- Job: guide the lid of a glass bioreactor down, stop it at the right height and hold it against pressure. Heights are from the top of the stand's clamp ring.
- Clamp ring: 12 mm thick, with M6 holes tapped right through at 110 mm radius, every 90°. Each stud is screwed down to its collar and TIG-welded to the ring.
- Lid: 14 mm thick, with 6.6 mm holes. Its underside must stop at 8 mm. There it is 1 mm above the glass, and a 5 mm O-ring in a 3 mm groove is squeezed correctly.
- Hand nut: M6, 16 mm high, threaded right through, tightened on the lid by hand and removed for every batch.
- Load: 0.5 bar in the vessel lifts the lid with 1,300 N, shared by four.
- Steam at 121 °C, splashes of culture and cleaning water.
- Yearly need: 600.

However hard the user turns the nut, the lid must stop at one height. A collar 8 mm high does this: steel meets steel, and the O-ring keeps 3 + 1 = 4 mm of room, a squeeze of 20%.

The stud is turned from 316L, which stands steam and spilt culture, and threaded at both ends.

- **Collar, 8 mm across:** it is wider than the lid's 6.6 mm hole, so the lid lands on it all round.
- **Shank, 6 mm:** with 0.3 mm of play on each side, the lid drops over all four.
- **Upper end:** it stands 8 mm out of the lid, so the nut has seven full threads to hold and comes off in eight turns. The thread starts 3 mm below the lid's top, so the nut never runs out of thread before it clamps.
- **Lower end:** 11 mm stay within the ring, 2 mm of relief and 9 mm of M6. The weld keeps the stud from turning out with the hand nut, which would raise the collar. The relief under the collar is the weakest section, 4.5 mm across. It carries 325 N from the pressure and the push of the squeezed O-ring: at about 2 N per mm, its 560 mm of cord add 280 N a stud. 605 N / 15.9 mm² = 38 MPa, far below the 170 MPa at which 316L yields.

CAD program (CadQuery, mm):

```python
"""Stud."""

import cadquery as cq

PITCH = {3: 0.5, 4: 0.7, 5: 0.8, 6: 1, 8: 1.25}  # ISO metric coarse
GLASS_Z = 20
GLASS_H = 291
CLAMP_Z = 292
CLAMP_T = 12
STUD_D = 6
STUD_IN = 11
STUD_COLLAR = 8
STUD_PROUD = 8
PLATE_T, PLATE_GAP = 14, 1
PLATE_Z = GLASS_Z + GLASS_H + PLATE_GAP
LID_STOP = PLATE_Z - CLAMP_Z - CLAMP_T  # the plate lands on the studs' collars, which set the squeeze and keep it off the glass

pitch = PITCH[STUD_D]
root = STUD_D - 1.5 * pitch
relief = 2 * pitch

# collar
stud = cq.Workplane("XY").circle(STUD_COLLAR / 2).extrude(LID_STOP)

# shank through the plate
stud = (
    stud.faces(">Z").workplane()
    .circle(STUD_D / 2).extrude(PLATE_T + STUD_PROUD)
    .faces(">Z").edges().chamfer(0.7)
)

# male thread, from its shoulder through the relief to its tip
stud = (
    stud.faces("<Z").workplane()
    .circle(root / 2).extrude(relief)
    .faces("<Z").workplane()
    .circle(STUD_D / 2).extrude(STUD_IN - relief)
    .faces("<Z").edges().chamfer(0.7 * pitch)
)

result = stud
```
